This plate closes the rear of a foam pod and carries a pusher motor: 15 N of thrust forward, 0.28 N m of torque, warm air from the motor controller. 40 a year.

All positions are (x, z) in mm from the shaft, seen from behind.
- Pod section here: a rounded oval, 64 wide, 30 up, 38 down.
- Motor mount: a flat cross against the plate's rear, its arms 10 wide with 4 radius corners between them, held by four M3 screws on a 21 radius, on the diagonals. The shaft's end comes within 1 of the plate; leave 9 clear there.
- Plywood tabs from the front, 3.7 long: x 21 to 26, z -6 to 0; and x 8 to 13, z -29 to -26; both sides.
- Cowl: 2 mm tapping screws at (±22.5, -20.5) and (0, -31).
- Motor leads: a grommet for a 10 hole in a 4 wall, at (0, -19.5).
- Two 3 mm pins of the deck above enter at (±10, 24.6), and drop 1.4 over their 4 of reach. The deck's foam lies against the plate's front above z 20.8.
- Cooling air: at least 450 mm² of holes.

The plate must stay stiff beside a warm motor and hold small screws near its edge. I take 4 mm phenolic laminate: it stands the heat better than a printed plate, suits the grommet, and takes the tabs' full 3.7 mm. It is flat, so it is drilled and routed from sheet, and its edge follows the pod's section.

Thrust presses the plate onto the pod. The torque puts only 0.28 / (4 x 0.021) = 3.3 N on each mount screw, so there is room to cut air holes: one of 15 mm above the shaft, an upright opening of 9 by 18 mm on each side of it and four of 6 mm lower down, 607 mm² in all. The mount's arms cover 121 mm² of it and the deck's foam 23 mm², so 463 mm² stays open, 13 more than the need. Round holes of 11 mm beside the shaft would not do: of 480 mm² in all, the arms would cover 56 mm² and the foam 23 mm², and 401 mm² would stay open, 49 short. The openings have corners of 2 mm radius, and leave at least 2 mm of plate to the slots and holes around them.

The tab slots have 0.35 mm of play on every side for glue, and corners of 1.1 mm radius that a 2 mm cutter can make. The deck's pins get upright slots, 3.3 by 5.1 mm, because they come in sloping. Mount holes are 3.4 mm; the cowl's are 1.7 mm pilots.

CAD program (CadQuery, mm):

```python
"""Firewall, drawn flat: the sketch's y is the brief's z, and the plate's rear face lies on z = 0, with its thickness running forward."""

import math
import cadquery as cq

SIDES = (1, -1)  # port, starboard
PLY = 3
NOSE_Y = -510
POD_ROWS = [(NOSE_Y, 10, 10, 10), (-505, 18, 19, 17), (-495, 28, 31, 25), (-480, 38, 44, 33), (-440, 54, 63, 46), (-380, 63, 73, 55),
            (-310, 64, 72, 58), (-210, 59, 64, 58), (-110, 54, 57, 58), (0, 51, 53, 58), (65, 48, 47, 58), (110, 41, 39, 51),
            (150, 32, 30, 38), (175, 25, 24, 27), (186, 21, 21, 22), (194, 16, 16, 16)]
POD_FULL = (2.2, 2.6)  # above and below; 2 would be an ellipse
FOAM_END = 147.5
PIN_D = 3
DECK_PINS, DECK_RISE, DECK_PIN_OUT = [(10, 24.6), (-10, 24.6)], 20, 4
ESC_Z = -29
RAIL_T = 6
RAIL_TAB, ESC_SHELF_TAB = (21, 26), (8, 13)  # from x to x; these four tabs carry the firewall
FIREWALL_T = 4
CROSS_R = 21
CROSS_BOLTS = [(CROSS_R * math.cos(a), CROSS_R * math.sin(a)) for a in map(math.radians, (45, 135, 225, 315))]
COWL_Y = FOAM_END + FIREWALL_T
COWL_SCREWS = [(22.5, -20.5), (-22.5, -20.5), (0, -31)]
LEAD_HOLE = (0, -19.5, 10)  # x, z, diameter
FIREWALL_HOLES = [("the mount's screws", 3.4, CROSS_BOLTS), ("the cowl's screws", 1.7, COWL_SCREWS), ("the motor's shaft", 9, [(0, 0)]),
                  ("the motor's leads", LEAD_HOLE[2], [LEAD_HOLE[:2]]), ("air over the motor", 15, [(0, 16)]),
                  ("air off the controller", 6, [(s * x, z) for s in SIDES for x, z in ((21, -12), (10, -20))])]
SIDE_AIR, SIDE_AIR_R = ((9, 18), (-9, 9)), 2  # x and z of an opening on each side of the shaft; it reaches out between the mount's arms


def oblong(xs, ys, radius):
    return (
        cq.Workplane("XY", origin=(sum(xs) / 2, sum(ys) / 2, 0))
        .rect(abs(xs[1] - xs[0]), abs(ys[1] - ys[0]))
        .extrude(FIREWALL_T)
        .edges("|Z")
        .fillet(radius)
    )


def row_at(rows, y):
    """Half width, height and depth at y, on curves that pass through the rows and never overshoot them."""
    ts, t = [math.sqrt(r[0] - NOSE_Y + 2) for r in rows], math.sqrt(y - NOSE_Y + 2)
    k = min(max(sum(u <= t for u in ts) - 1, 0), len(rows) - 2)
    h, f, sizes = ts[k + 1] - ts[k], (t - ts[k]) / (ts[k + 1] - ts[k]), []
    for column in list(zip(*rows))[1:]:
        rates = [(b - a) / (v - u) for a, b, u, v in zip(column, column[1:], ts, ts[1:])]
        slopes = [rates[0], *(2 * p * q / (p + q) if p * q > 0 else 0 for p, q in zip(rates, rates[1:])), rates[-1]]
        sizes.append((1 + 2 * f) * (1 - f) ** 2 * column[k] + f * (1 - f) ** 2 * h * slopes[k] + f * f * (3 - 2 * f) * column[k + 1] + f * f * (f - 1) * h * slopes[k + 1])
    return sizes


def ring(rows, y):
    """Points around the pod's section at y, drawn in the xy plane."""
    w, top, bottom = row_at(rows, y)
    above, below = POD_FULL
    points = []
    for k in range(32):
        c, s = math.sin(k * math.pi / 16), -math.cos(k * math.pi / 16)
        high, full = (top, above) if s > 0 else (bottom, below)
        r = (abs(c) ** full + abs(s) ** full) ** (-1 / full)
        points.append((w * r * c, high * r * s))
    return points


def firewall_slots():
    """For the tabs of the rails and the controller's shelf, and for the deck's pins."""
    play, dip = 0.35, DECK_PIN_OUT * math.sin(math.radians(DECK_RISE))
    slots = []
    for s in SIDES:
        for (inner, outer), low, high in ((RAIL_TAB, -RAIL_T, 0), (ESC_SHELF_TAB, ESC_Z, ESC_Z + PLY)):
            slots.append(oblong((s * (inner - play), s * (outer + play)), (low - play, high + play), 1.1))
    width, height = PIN_D + 0.3, PIN_D + dip + 0.7
    for x, z in DECK_PINS:
        mid = z - dip / 2
        slots.append(oblong((x - width / 2, x + width / 2), (mid - height / 2, mid + height / 2), 1.1))
    return slots


result = (
    cq.Workplane("XY")
    .spline(ring(POD_ROWS, COWL_Y - FIREWALL_T / 2), periodic=True, parameters=list(range(33)), makeWire=True)
    .extrude(FIREWALL_T)
)
for slot in firewall_slots():
    result = result.cut(slot)
for _, d, spots in FIREWALL_HOLES:
    result = result.cut(cq.Workplane("XY").pushPoints(spots).circle(d / 2).extrude(FIREWALL_T))
for s in SIDES:
    result = result.cut(oblong([s * x for x in SIDE_AIR[0]], SIDE_AIR[1], SIDE_AIR_R))
```
